The stator of our two-phase stepper is a 45 mm stack of identical sheets, and I need the sheet. At 20,000 motors a year, expect well over a million of them.

Take the shaft axis as datum. The rotor is 50 mm across with 50 teeth, and the air gap is 0.1 mm. Eight coils, one every 45° from the x axis, are wound in place by a needle: 22 turns of 1.0 mm wire each, about 5 mm thick on either side of the pole, over 1.35 mm of insulation and clearance.

The frame is 86 mm square. Machine screws on a 69.6 mm square need free space along the corners. Four M4 tie screws pass at (24, 38.5), (−38.5, 24), (−24, −38.5) and (38.5, −24). The stack must hold together before it is wound. The field alternates at up to 1,667 Hz.

Electrical steel, 0.5 mm thick, comes off a progressive die, and 90 sheets make the 45 mm. At 1,667 Hz a thinner sheet would lose less, but the stack would need more of them.

Each of the eight poles is 8.5 mm wide and ends in six teeth at the rotor's 7.2° pitch. The gaps between teeth are 2 mm wide and, once the bore is honed, 1.3 mm deep. Six teeth still leave a 2.6 mm slot mouth for the needle and its 1.0 mm wire.

A pole's flux splits both ways, so the yoke needs at least half of 8.5 mm. The octagonal slot outline leaves 6 mm behind the poles on the flat sides, and 4.9 mm beside the 4.5 mm tie holes.

The corners are fluted back to 29 mm from the centre lines for the machine's screws. Eight half-round grooves of 0.8 mm radius take weld seams down the stack. The bore is honed afterwards to 50.2 mm. Punched at that size, it would leave the hone nothing to cut, so the die punches it at 50.1 mm, for 0.05 mm of stock all round. The bottoms of the tooth gaps are set from the honed bore, which makes the gaps 1.35 mm deep in the punched sheet.

CAD program (build123d, mm):

```python
"""Stator lamination."""

from build123d import *

FRAME = 86
FLUTE_AT, FLUTE_R, RIB_R = 29, 7.5, 4
TIE_X, TIE_Y, TIE_HOLE = 24, 38.5, 4.5
SHEET = 0.5
ROTOR_D, AIR_GAP, ROTOR_TEETH = 50, 0.1, 50
BORE_D = ROTOR_D + 2 * AIR_GAP  # as honed
HONE_STOCK = 0.05  # all round, in the punched bore
TOOTH_PITCH = 360 / ROTOR_TEETH
TOOTH_GAP = 2
STATOR_TOOTH_H = 1.3
POLES, POLE_TEETH, POLE_W = 8, 6, 8.5
POLE_STEP = 360 / POLES
YOKE, SHOE_R, MOUTH_W, SLOT_R = 37, 28.4, 2.6, 0.8
SEAM_AT, SEAM_R = 14, 0.8  # two weld grooves in each side


def row(count, pitch):
    return [(k - (count - 1) / 2) * pitch for k in range(count)]


def tie_points(hand=1, u=TIE_X, v=TIE_Y):
    """The four tie screws, one beside each corner; hand = -1 in a piece that is fitted upside down."""
    return [(x, y * hand) for x, y in ((u, v), (-v, u), (-u, -v), (v, -u))]


def fluted(width=FRAME):
    """The motor's section: a square with a flute behind each mounting hole."""
    shrink = (FRAME - width) / 2
    with BuildSketch() as section:
        Rectangle(width, width)
        with GridLocations(FRAME, FRAME, 2, 2):
            RectangleRounded(FRAME - 2 * (FLUTE_AT - shrink), FRAME - 2 * (FLUTE_AT - shrink), FLUTE_R + shrink, mode=Mode.SUBTRACT)
        fillet([v for v in section.vertices() if max(abs(v.X), abs(v.Y)) > width / 2 - 0.01], RIB_R - shrink)
    return section.sketch


def octagon(half, radius=0):
    with BuildSketch() as outline:
        RegularPolygon(half, POLES, major_radius=False, rotation=POLE_STEP / 2)
        if radius:
            fillet(outline.vertices(), radius)
    return outline.sketch


def slots(inset=0):
    """The eight winding slots."""
    with BuildSketch() as windows:
        add(octagon(YOKE - inset))
        Circle(SHOE_R + inset, mode=Mode.SUBTRACT)
        with PolarLocations(0, POLES // 2, angular_range=180):
            Rectangle(FRAME, POLE_W + 2 * inset, mode=Mode.SUBTRACT)
        fillet(windows.vertices(), max(SLOT_R - inset, 0.3))
    return windows.sketch


def mouths():
    with BuildSketch() as slits:
        with PolarLocations(SHOE_R, POLES, POLE_STEP / 2):
            Rectangle(8, MOUTH_W)
    return slits.sketch


def stator_gap_angles():
    return [pole * POLE_STEP + a for pole in range(POLES) for a in row(POLE_TEETH - 1, TOOTH_PITCH)]


with BuildPart() as lamination:
    with BuildSketch():
        add(fluted())
        Circle(BORE_D / 2 - HONE_STOCK, mode=Mode.SUBTRACT)
        add(slots(), mode=Mode.SUBTRACT)
        add(mouths(), mode=Mode.SUBTRACT)
        with Locations(*[Rot(0, 0, a) * Pos(BORE_D / 2, 0) for a in stator_gap_angles()]):
            SlotOverall(2 * STATOR_TOOTH_H, TOOTH_GAP, mode=Mode.SUBTRACT)
        with Locations(*tie_points()):
            Circle(TIE_HOLE / 2, mode=Mode.SUBTRACT)
        with PolarLocations(FRAME / 2, 4), Locations((0, -SEAM_AT), (0, SEAM_AT)):
            Circle(SEAM_R, mode=Mode.SUBTRACT)
    extrude(amount=SHEET)

result = lamination.part
```
